The upper link of a lifting arm hangs on two of these bars, side by side; make 40 a year. Distances run from the elbow pivot along the bar.

- Pivots at 0 and 800 mm, on pressed-in needle bearings of 22 x 12 mm. Thrust washers leave a slot of 15.5 mm.
- Air muscles pull on a 16 mm cross pin at 690 mm, which butts against the inner face and is held by an M8 bolt. It must also fit 22 mm nearer and farther, to trim the leverage.
- A brake's arm lies along the inner face, with M8 bolts from inside at 90 and 112 mm. It can put 200 N·m into one bar.
- Panel brackets sit on the upper edge at 180, 400 and 620 mm, each with two M4 screws 20 mm apart.
- A parallel bar of equal width comes within 56 mm between centre lines. Fingers need 25 mm between the two.

Finger room limits the width to 31 mm and the slot limits the thickness to 15.5 mm. Stock flat bar of 30 x 15 mm in 6061-T6 uses nearly all of both. I saw it, round the ends on the router, then drill and ream it in a jig, which fixes the 800 mm between pivots.

The brake loads it most. Just beyond the second bolt, 200 N·m has fallen to 200 x 688 / 800 = 172 N·m. The modulus there is 2,200 mm³, so the stress is 78 MPa. The bolt holes lie on the neutral axis and cost little. The first bracket's threads cut into the edge, and the stress there is about 90 MPa.

The bearing bores leave 4 mm of wall at the round ends. Three 8.2 mm holes at 668, 690 and 712 mm give the muscle pin its places. The brake's holes are tapped, since its bolts come from inside. The brackets' M4 threads are blind, 10 mm deep, in the upper edge. Both bars get all holes, so either fits either side.

CAD program (CadQuery, mm):

```python
"""Bottom bar, drawn lying flat: its upper edge faces +Y."""

import cadquery as cq

BOTH = (-1, 1)
PITCH = {4: 0.7}
BEARING_TIGHT = 0.05
LEAD = 0.5  # lead-in of seats and shaft ends

UPPER_L = 800
BAR_W = 30
BAR_T = 15
NEEDLE = (16.03, 22, 12)
UPPER_ANCHOR = 690
ANCHOR_STEP = 22
SECTOR_SCREWS = (90, 112)
UPPER_BRACKETS = (180, 400, 620)
ANGLE_SCREW = 10

seat_d = NEEDLE[1] - BEARING_TIGHT
anchor_holes = [(UPPER_ANCHOR + k * ANCHOR_STEP, 0) for k in (-1, 0, 1)]
bracket_screws = [(x + s * ANGLE_SCREW, 0) for x in UPPER_BRACKETS for s in BOTH]

# Bar with its bearing seats, anchor holes and sector screws
bar = (
    cq.Workplane("XY")
    .center(UPPER_L / 2, 0)
    .slot2D(UPPER_L + BAR_W, BAR_W)
    .extrude(BAR_T)
    .faces(">Z")
    .workplane(origin=(0, 0, BAR_T))
    .pushPoints([(0, 0), (UPPER_L, 0)])
    .cskHole(seat_d, seat_d + 2 * LEAD, 90)
    .pushPoints(anchor_holes)
    .hole(8.2)
    .pushPoints([(x, 0) for x in SECTOR_SCREWS])
    .hole(8)
)

# Blind M4 threads in the upper edge, drilled deeper than they are finished
bar = (
    bar.copyWorkplane(cq.Workplane("XZ", origin=(0, BAR_W / 2, BAR_T / 2)))
    .pushPoints(bracket_screws)
    .circle(4 / 2)
    .cutBlind(10)
    .pushPoints(bracket_screws)
    .circle((4 - PITCH[4]) / 2)
    .cutBlind(10 + 3 * PITCH[4])
)

result = bar
```
